- Lower of two flat body plates of a folding quadcopter. It ties four arm hinges together and carries the electronics.
- Datum: body centre, y toward the nose, mm. Every x is ±.
- Hinge blocks, M3: (53.44, 116.29), (35.64, 103.36), (67.14, 96.58), (38.01, 75.42), (58.81, −108.89), (41.01, −95.96), (72.51, −89.18), (43.39, −68.02).
- Pillars, M3: (16, 160.5), (37.5, 30), (37.5, −30), (12.5, −175.5).
- Upright camera plates: tabs 5.5 long, 2 thick, 3 high, at (11.2, 148.5) and (11.2, 160).
- Boards at y = 0 and y = −105: 30.5 mm square for M3, 20 mm square for M2, held by ties as well.
- Each hinge pulls outward with 325 N in the plate's plane. The two front motors lift 100 N at y = 269; the upper plate's mid-plane is 46 mm above.
- Outdoors, dust and damp. Low cost matters.
- 400 a year.

The hinges load the plate in its own plane, so a flat sheet will do. I choose 3 mm phenolic laminate, drilled and routed: it is cheap, insulates under the boards and needs no tooling.

Each hinge's 325 N is shared by four M3 screws, which gives 325 / (4 × 3 × 3) = 9 MPa of bearing pressure. The waist is 84 mm wide. Beside the front tie slot about 58 mm remains, and the pull there is 100 N × 247 / 46 = 537 N, or about 3 MPa. Bending between the hinges still needs a test.

Four ears reach out to the hinge screws, with 20 mm radii where they leave the waist. Four trapezoid slots around each board station take ties and leads. A 32 × 42 mm hatch opens the floor ahead of the front station.

The tab slots are 5.7 × 2.2 mm, for 0.2 mm of play. A router leaves round corners, so 1.2 mm holes drilled at each corner let the square tabs in.

The part in CadQuery (millimetres):

```python
"""Bottom plate."""

from math import cos, radians, sin, tan
import cadquery as cq

PLATE_T = 3
DECK_GAP = 43                    # between the plates
HINGE_X, HINGE_Y = 62, 104.5     # where a tube's axis passes the outer screws of its fork
ARM_ANGLE = 36                   # from the cross axis
HINGE_LEAN = 12                  # front arms dip and rear arms rise as they fold, and so pass each other
ARMS = {"front left": (-1, 1), "front right": (1, 1), "rear left": (-1, -1), "rear right": (1, -1)}
M3_CLEAR = 3.2
M2_CLEAR = 2.2
WAIST_X, WAIST_R = 42, 20
NOSE_Y, NOSE_X, NOSE_ANGLE, NOSE_ROOT_R = 167, 19, 21, 6
NOSE_NOTCH_R = 9.5
TAIL_Y, TAIL_X = -180, 16.5
BOOM_X, BOOM_Y, BOOM_R = 25.5, -157, 15
TAIL_NOTCH = ((3.5, -167.5), (8.5, TAIL_Y))
EAR_ROOT, EAR_ROOT_R = -14, 4    # along the arm, where a rear ear leaves the tail boom
TIP_R, EAR_R = 2.5, 1
WINDOW_R = 1.2
STANDOFFS = [(side * x, y) for x, y in ((16, 160.5), (37.5, 30), (37.5, -30), (12.5, -175.5)) for side in (-1, 1)]
VENT_L, VENT_W, VENT_SLANT = 29, 5.5, 5      # the trapezoid slot for ties and leads
STACK_M3, STACK_M2 = 30.5, 20    # the two square patterns of flight controllers and video transmitters
RADIO_Y = -105
FLIGHT_Y = 0
STACK_VENT = 19.5                # from a stack's centre to its four tie slots
HATCH_Y, HATCH_W, HATCH_L, HATCH_R = 73, 32, 42, 3
CAMERA_GAP = 20.4                # 19 mm micro camera with its two rubber washers
CAMERA_T = 2
CAMERA_X = (CAMERA_GAP + CAMERA_T) / 2
TAB_L, TAB_YS, TAB_PLAY = 5.5, (148.5, 160), 0.2
TAB_R, TAB_RELIEF_D, TAB_RELIEF_IN = 1.02, 1.2, 0.3         # routed corners, and the drilled reliefs that clear them
FORK_OUT = 3
FORK_WAIST, FORK_WALL = 17.5, -14.5
FORK_SCREWS = ((0, -10), (-22, -10), (-0.5, 14), (-36.5, 14))


def on_ear(end, x, y):
    """A point of a right-hand ear, given along and across its arm."""
    across = y - end * DECK_GAP / 2 * tan(radians(HINGE_LEAN))
    c, s = cos(radians(ARM_ANGLE)), sin(radians(ARM_ANGLE))
    return HINGE_X + x * c + across * s, end * (HINGE_Y + x * s - across * c)


def ear_holes():
    return [(side * x, y) for side, end in ARMS.values() for x, y in (on_ear(end, *screw) for screw in FORK_SCREWS)]


def crossing(a, b, c, d):
    """Where the lines a-b and c-d meet."""
    t = ((c[0] - a[0]) * (d[1] - c[1]) - (c[1] - a[1]) * (d[0] - c[0])) / ((b[0] - a[0]) * (d[1] - c[1]) - (b[1] - a[1]) * (d[0] - c[0]))
    return a[0] + t * (b[0] - a[0]), a[1] + t * (b[1] - a[1])


def rounded(corners):
    """A closed profile from corners (x, y, radius)."""
    points = [cq.Vector(x, y, 0) for x, y, _ in corners]
    profile = cq.Workplane("XY")
    for i, (x, y, radius) in enumerate(corners):
        point = points[i]
        back = (points[i - 1] - point).normalized()
        ahead = (points[(i + 1) % len(points)] - point).normalized()
        half = back.getAngle(ahead) / 2
        start = point + back * (radius / tan(half))
        middle = point + (back + ahead).normalized() * (radius / sin(half) - radius)
        end = point + ahead * (radius / tan(half))
        profile = profile.lineTo(start.x, start.y) if i else profile.moveTo(start.x, start.y)
        profile = profile.threePointArc((middle.x, middle.y), (end.x, end.y))
    return profile.close()


def both_sides(corners):
    return corners + [(-x, y, radius) for x, y, radius in corners[::-1]]


def plate_outline():
    inner, outer = (y / cos(radians(HINGE_LEAN)) for y in (FORK_WALL, FORK_WAIST))
    rear, front = ([on_ear(end, x, y) for x, y in ((EAR_ROOT, inner), (FORK_OUT, inner), (FORK_OUT, outer), (EAR_ROOT, outer))] for end in (-1, 1))
    waist, boom = ((WAIST_X, 0), (WAIST_X, 1)), ((BOOM_X, 0), (BOOM_X, 1))
    cheek = ((NOSE_X, NOSE_Y), (NOSE_X + tan(radians(NOSE_ANGLE)), NOSE_Y - 1))
    return rounded(both_sides([
        (*TAIL_NOTCH[0], TIP_R), (*TAIL_NOTCH[1], TIP_R), (TAIL_X, TAIL_Y, TIP_R), (BOOM_X, BOOM_Y, BOOM_R),
        (*crossing(rear[0], rear[3], *boom), BOOM_R), (*rear[0], EAR_ROOT_R), (*rear[1], EAR_R), (*rear[2], EAR_R),
        (*crossing(rear[2], rear[3], *waist), WAIST_R), (*crossing(front[2], front[3], *waist), WAIST_R),
        (*front[2], EAR_R), (*front[1], EAR_R), (*crossing(front[0], front[1], *cheek), NOSE_ROOT_R), (NOSE_X, NOSE_Y, TIP_R)]))


def vent():
    return rounded(both_sides([(VENT_L / 2, -VENT_W / 2, WINDOW_R), (VENT_L / 2 - VENT_SLANT, VENT_W / 2, WINDOW_R)]))


def box_window(width, length, radius):
    return rounded(both_sides([(width / 2, -length / 2, radius), (width / 2, length / 2, radius)]))


def tab_slots():
    return [(side * CAMERA_X, y, 0) for side in (-1, 1) for y in TAB_YS]


def tab_reliefs():
    """Drilled corners that let a square tab into a routed slot."""
    return [(x + i * ((CAMERA_T + TAB_PLAY) / 2 - TAB_RELIEF_IN), y + j * ((TAB_L + TAB_PLAY) / 2 - TAB_RELIEF_IN)) for x, y, _ in tab_slots() for i in (-1, 1) for j in (-1, 1)]


def plate_windows():
    """name: (shape, [(x, y, turn), ...])"""
    around = ((0, -STACK_VENT, 0), (STACK_VENT, 0, 90), (0, STACK_VENT, 180), (-STACK_VENT, 0, -90))
    return {
        "camera tab slot": (box_window(CAMERA_T + TAB_PLAY, TAB_L + TAB_PLAY, TAB_R), tab_slots()),
        "tie slot": (vent(), [(x, centre + y, turn) for centre in (RADIO_Y, FLIGHT_Y) for x, y, turn in around]),
        "hatch": (box_window(HATCH_W, HATCH_L, HATCH_R), [(0, HATCH_Y, 0)])}


def plate_holes():
    """diameter: [(x, y), ...]"""
    holes = {TAB_RELIEF_D: tab_reliefs(), M3_CLEAR: ear_holes() + STANDOFFS}
    for d, pitch in ((M3_CLEAR, STACK_M3), (M2_CLEAR, STACK_M2)):
        holes[d] = holes.get(d, []) + [(i * pitch / 2, centre + j * pitch / 2) for centre in (RADIO_Y, FLIGHT_Y) for i in (-1, 1) for j in (-1, 1)]
    return holes


plate = (
    plate_outline().extrude(PLATE_T)
    .cut(cq.Workplane("XY").center(0, NOSE_Y).circle(NOSE_NOTCH_R).extrude(PLATE_T))
    .edges("|Z")
    .edges(cq.selectors.BoxSelector((-NOSE_NOTCH_R - 0.5, NOSE_Y - 0.1, 0), (NOSE_NOTCH_R + 0.5, NOSE_Y + 0.1, PLATE_T)))
    .fillet(TIP_R)
)

for shape, places in plate_windows().values():
    window = shape.extrude(PLATE_T)
    for x, y, turn in places:
        plate = plate.cut(window.rotate((0, 0, 0), (0, 0, 1), turn).translate((x, y, 0)))

for d, places in plate_holes().items():
    plate = plate.cut(cq.Workplane("XY").pushPoints(places).circle(d / 2).extrude(PLATE_T))

result = plate
```
